Two small bellows meet end to end inside a clamping seat 15 mm long, and their air spaces must be joined there without leaks. Each neck reaches 7 mm into the seat from its end face; it is elastomer, 7.0 mm in the bore and 8.0 mm outside. When shut, the seat narrows to 7.9 mm round each neck, between 6.2 and 6.7 mm from the seat's middle. The air swings between +1.1 and -0.55 bar with every stroke of a rehabilitation glove. 180,000 pieces a year are needed.

Pressure tries to lift a neck off and suction to draw it in, so I want two seals on each side. The tube is a double spigot, 15 mm long. Next to its middle each spigot has a band of 7.7 mm that stretches the neck by 10%. Further out it drops to 7.2 mm, where the neck measures 8.18 mm outside, and the seat's 7.9 mm edge squeezes it against the tube. The shank's wall is 1.2 mm there, which backs up the squeeze.

A collar of 9 mm, 1 mm long, keeps the necks apart and stops each at its depth. The ends are chamfered to enter the bore.

It is moulded in PP along its axis and parted at the collar, so no parting line crosses a sealing band. The bore widens from 4.6 mm in the middle to 4.8 mm at the ends, to release the cores.

The part in OpenSCAD (millimetres):

```openscad
// Link tube. Joins the air spaces of two bellows inside a seat.

$fn = 96;

NECK_BORE = 7;
NECK_L = 7;
SPIGOT_D = NECK_BORE + 0.2;
SEAL_D = NECK_BORE + 0.7;
SPIGOT_BORE = 4.8;
COLLAR_D = 9;
SEAT_L = 15;

// [radius, y] along the spigot that fills a bellows' neck, from its shoulder to its chamfered end.
// The neck seals on the first band, stretched by 10%, and again under the seat's jaw.
function spigot(end) =
    let (root = end - NECK_L)
    [
        [SEAL_D / 2 + 0.03, root],
        [SEAL_D / 2, root + 3],
        [SPIGOT_D / 2, root + 4.5],
        [SPIGOT_D / 2, end - 0.6],
        [NECK_BORE / 2 - 0.25, end],
        [SPIGOT_BORE / 2, end]
    ];

side = concat(
    [[COLLAR_D / 2, 0], [COLLAR_D / 2 - 0.05, SEAT_L / 2 - NECK_L]],
    spigot(SEAT_L / 2),
    [[SPIGOT_BORE / 2 - 0.1, 0]]
);

module link() {
    rotate([-90, 0, 0])
        rotate_extrude()
            polygon(concat(
                side,
                [for (i = [len(side) - 2 : -1 : 1]) [side[i][0], -side[i][1]]]
            ));
}

link();
```
